An electric motor must run in line with a pump shaft; this piece joins the two and encloses their coupling. Datum: the aft face of the motor's 3 mm bracket; z aft, angles from starboard over the top.

- Motor: its face at z -3 has an 18 mm pilot, 2 mm high, and four M4 holes on a 30 mm circle. The bracket's hole is 21.2 mm.
- Bearing cartridge: a flange of 51.96 mm begins at z 53, with M4 holes in its rim at z 59, at 45 and 135 degrees. A 30 mm nose stands 6 mm ahead of it.
- Coupling: 25 mm across, z 8.5 to 42.5. Its M4 set screw at z 14 is tightened from starboard.
- Fitting: motor and housing come down from above, 16 mm too far forward, over the nose and the coupling's rear half, which reaches forward to z 20.5. Then they slide aft.
- Guard: a strip of polycarbonate, 1 mm thick, is then sprung round the housing from z 29 to 65, under the heads of the two M4 screws in the flange's rim. It shuts any opening below.
- 2.8 N m peak; damp, salty air. 150 a year.

Alignment decides everything here. The part is turned from 6061 and both pilots are cut in one chucking, so they share one axis. Anodising guards against the salt.

A 21 mm spigot passes through the bracket and takes the motor's pilot directly; the bracket then cannot push the motor sideways. It can still tilt it, as it is clamped between the motor and the floor, so it must be flat and free of burrs there: 0.05 mm under one side of the 56 mm floor gives 0.05°, which a jaw coupling takes easily. At the other end a 52 mm mouth, 12 mm deep, fits the flange with 0.04 mm of play. The walls are 3 mm, and 2 mm at the mouth.

The housing is lowered, so its underside has a slot 32 mm wide, which clears the 30 mm nose. The slot runs 33 mm forward from the mouth, to z 32. With the housing 16 mm forward, it ends at 16, clear of the coupling half at 20.5. The slot leaves the coupling bare from z 32 to 42.5, so the motor must not run until the guard is on. An 8 mm hole at z 14 lets the key through to the set screw.

The part in OpenSCAD (millimetres):

```openscad
// Bell housing. It centres the motor's pilot on the cartridge; its floor lies on the bracket's web, at z = 0.

$fn = 96;

CLEAR_M4 = 4.5;  // clearance hole
LEAD_IN = 0.5;
SLIP = 0.2;
CARTRIDGE_X = -178;
CARTRIDGE_FLANGE = 52;
CARTRIDGE_T = 18;
COUPLING_X = -223.5;
COUPLING_HUB = 11;
COUPLING_GAP = 12;

// the bell housing; its slot (width, length) lets it down over the coupling
BELL_D = 56;
BELL_BORE = 50;
BELL_FLOOR = 3;
BELL_LAP = 12;
BELL_RING = 21;
BELL_SLOT = [32, 33];
BELL_SLOT_R = 4;
BELL_SCREWS = [45, 135];  // degrees from starboard
BELL_KEYHOLE = 8;  // the hole for the coupling's set screw

MOTOR_X = -252;
MOTOR_PILOT = 18;
MOTOR_PCD = 30;
SHEET = 3;

BELL_X = MOTOR_X + SHEET;
BELL_SEAT = CARTRIDGE_X - CARTRIDGE_T - BELL_X;
BELL_L = BELL_SEAT + BELL_LAP;
KEYHOLE_Z = COUPLING_X - (COUPLING_GAP + COUPLING_HUB) / 2 - BELL_X;
HOLE_DEPTH = 6;
eps = 0.1;

// A place on a cylinder about Z, whose own Z points outward.
module radial(radius, degrees, z) {
    rotate([0, 0, degrees])
        translate([radius, 0, z])
            rotate([0, 90, 0])
                children();
}

module wall_hole(degrees, z, d) {
    radial(BELL_D / 2 - HOLE_DEPTH, degrees, z)
        cylinder(d = d, h = HOLE_DEPTH + eps);
}

module body() {
    pilot = MOTOR_PILOT / 2;
    ring = BELL_RING / 2;
    mouth = CARTRIDGE_FLANGE / 2;
    rim = BELL_D / 2;
    c = LEAD_IN;

    rotate_extrude()
        polygon([
            [pilot + c, SLIP - SHEET],
            [ring, SLIP - SHEET],
            [ring, 0],
            [rim, 0],
            [rim, BELL_L],
            [mouth + c, BELL_L],
            [mouth, BELL_L - c],
            [mouth, BELL_SEAT],
            [BELL_BORE / 2, BELL_SEAT],
            [BELL_BORE / 2, BELL_FLOOR],
            [pilot, BELL_FLOOR],
            [pilot, SLIP - SHEET + c]
        ]);
}

module slot() {
    rotate([90, 0, 0])
        linear_extrude(BELL_D)
            translate([0, BELL_L])
                offset(r = BELL_SLOT_R)
                    square([BELL_SLOT[0] - 2 * BELL_SLOT_R, 2 * (BELL_SLOT[1] - BELL_SLOT_R)], center = true);
}

difference() {
    body();

    for (angle = [45 : 90 : 315])
        rotate([0, 0, angle])
            translate([MOTOR_PCD / 2, 0, -eps])
                cylinder(d = CLEAR_M4, h = BELL_FLOOR + 2 * eps);

    for (angle = BELL_SCREWS)
        wall_hole(angle, BELL_L - BELL_LAP / 2, CLEAR_M4);
    wall_hole(0, KEYHOLE_Z, BELL_KEYHOLE);

    slot();
}
```
